The motor controller of a small tug loses about 25 W on long ramps, an estimate from 5% of its input. That heat should go into the 4.76 mm steel frame plate behind it. You design the piece between.

Datum is the middle of the hot area, on the steel's surface. The area is 68 × 42 mm, x by y. The board's underside is 8 mm from the steel, and a soft thermal pad, 68 × 42 × 2, lies against it and wants a light squeeze. The steel has M4 threads at x 0, y ±28. Board spacers of 6 mm diameter stand at x −41, y 41 and −53.

Outside the pad, bare metal must stay at least 1.5 mm from the board's underside. The space is closed but dry. One per cart.

Heat has to cross a gap of 8 mm and then spread out, because steel conducts poorly. A flat block of 6061-T6, laser-cut, drilled and tumbled, does both. It is left without a coating.

The thickness follows from the gap. At 6.35 mm, 1.65 mm remains for a 2 mm pad, so it is squeezed by 0.35 mm. At 5 W/mK the pad then costs about 3 K at 25 W.

The block is 68 × 76 mm. It matches the hot area in width and is longer, which puts the two screws outside the pad and gives more contact with the steel. Its edges at x ±34 clear the spacers.

The screws are countersunk, because a normal M4 head is taller than the 1.65 mm left under the board. The 9.2 mm countersinks end 2.4 mm from the pad's edge, so the pad lies on a whole surface.

The part in CadQuery (millimetres):

```python
"""Heat spreader."""

import cadquery as cq

THICK = 6.35
CLEAR = {3: 3.4, 4: 4.5, 5: 5.5, 6: 6.6, 8: 9}  # clearance holes
SPREADER = (68, 76)
SPREADER_SINK = 9.2
SPREADER_SCREWS = (-28, 28)  # y of the screws, both at x 0

spreader = (
    cq.Workplane("XY")
    .rect(*SPREADER)
    .extrude(THICK)
    .edges("|Z")
    .fillet(4)
    .faces(">Z")
    .workplane(origin=(0, 0, THICK))
    .pushPoints([(0, v) for v in SPREADER_SCREWS])
    .cskHole(CLEAR[4], SPREADER_SINK, 90)
)

result = spreader
```
